- Ties a rotating wheel, which carries the edge of a tape, to a rail that slides along the wheel's shaft. The wheel can be set 1.5 mm along its axis and is then locked.
- Datum: the rail's front face, on the shaft's axis; distances run forward.
- Bearing 6803 in the rail, flush with its face: bore 17, width 5, inner ring 19.9 mm across, outer ring 26 mm.
- The wheel's brass hub, 14.98 mm across, passes through the bearing. It ends 9 mm in front of the rail, or 10.5 mm when set back.
- A fixed plate, 3 mm thick, lies on the rail with a 30 mm hole around the axis. The lock is worked from the side, in front of it.
- Speed: 45 rpm.
- Load: a roller's 6 N and the wheel's 1 N. Dragging it along the shaft takes 7 x 0.2 = 1.4 N.
- Clean, dry room. 200 a year.

The collar has to fit between a 14.98 mm hub and a 17 mm bearing bore, so its nose is a sleeve with a wall of just under 1 mm. A press fit could squeeze that onto the hub. I leave 0.03 mm of play and bond the nose over the bearing's full 5 mm. With under 2 N along the shaft, the bond has little to do.

It is turned from 6061 and anodised. Nose and bore are cut in one chucking, so the wheel runs true.

A 19.5 mm shoulder, 1 mm long, touches the inner ring only. It holds the 26 mm body clear of the outer ring and the rail, which don't turn. The body passes the plate's 30 mm hole with 2 mm all round.

It ends 9 mm in front of the rail, so the hub fills the bore at every setting. An M4 set screw locks it through 5.5 mm of wall. Its axis is 5 mm from the rail, so the thread begins level with the front of the 3 mm plate.

CAD program (build123d, mm):

```python
"""Wheel collar. Its nose is bonded into the rail's bearing. The wheel's hub is set and locked in its bore, and goes along the shaft with the rail. z = 0 is the rail's front face, and z runs forward."""

from math import acos, sin, tan
from build123d import *

BEARING = {"685": (5, 6.9, 11, 5), "688": (8, 10.6, 16, 5), "698": (8, 11.5, 19, 6), "6900": (10, 13.8, 22, 6),
           "6001": (12, 17.1, 28, 8), "6803": (17, 19.9, 26, 5)}  # bore, inner ring, outside, width
RUN = 0.03
WHEEL_HUB_D = 15
WHEEL_SHOULDER_D = 19.5
WHEEL_COLLAR_L = 9
CUT = Mode.SUBTRACT


def right(x, y, z, turn=0):
    return Pos(x, y, z) * Rot(0, 90, 0) * Rot(0, 0, turn)


def radial(r, z, angle=0):
    return Rot(0, 0, angle) * right(r, 0, z)


def outline(*corners, datum=(0, 0)):
    """A face through corners (x, y) or (x, y, radius)."""
    spots = [Vector(c[0] - datum[0], c[1] - datum[1]) for c in corners]
    ends = []
    with BuildSketch() as sketch:
        with BuildLine():
            for k, (spot, corner) in enumerate(zip(spots, corners)):
                if len(corner) == 2:
                    ends.append((spot, spot))
                    continue
                a, b = (spots[k - 1] - spot).normalized(), (spots[(k + 1) % len(spots)] - spot).normalized()
                half, r = acos(a.dot(b)) / 2, corner[2]
                ends.append((spot + a * (r / tan(half)), spot + b * (r / tan(half))))
                ThreePointArc(ends[-1][0], spot + (a + b).normalized() * (r / sin(half) - r), ends[-1][1])
            for k in range(len(ends)):
                if (ends[k - 1][1] - ends[k][0]).length > 1e-6:
                    Line(ends[k - 1][1], ends[k][0])
        make_face()
    return sketch.sketch


def revolved(*corners, mode=Mode.ADD):
    """Revolves corners (r, z) about Z."""
    revolve(Plane.XZ * outline(*corners), Axis.Z, mode=mode)


def turned(start, *steps, bore=0, edge=0.3, broken=0):
    """A stepped round along Z from start; each step is (diameter, where it ends).
    Both ends are chamfered by edge; the shoulders and the mouths of the bore by broken."""
    corners, z = [], start
    for k, (d, end) in enumerate(steps):
        r = d / 2
        near, far = [edge if not 0 <= n < len(steps) else broken * (d - steps[n][0] > 3 * broken) for n in (k - 1, k + 1)]
        corners += [(r - near, z)] * bool(near) + [(r, z + near), (r, end - far)] + [(r - far, end)] * bool(far)
        z = end
    r = bore / 2
    inside = [(r + broken, z), (r, z - broken), (r, start + broken), (r + broken, start)] if bore and broken else [(r, z), (r, start)]
    revolved(*corners, *inside)


def drill(places, d, depth):
    with Locations(*places):
        Cylinder(d / 2, depth, align=(Align.CENTER, Align.CENTER, Align.MAX), mode=CUT)


def tap_through(places, m, depth):
    drill(places, m, depth)


bore, _, _, width = BEARING["6803"]
with BuildPart() as collar:
    turned(-width, (bore - RUN, 0), (WHEEL_SHOULDER_D, 1), (26, WHEEL_COLLAR_L), bore=WHEEL_HUB_D, edge=0.2, broken=0.2)
    tap_through([radial(13, 5, 180)], 4, 8)

result = collar.part
```
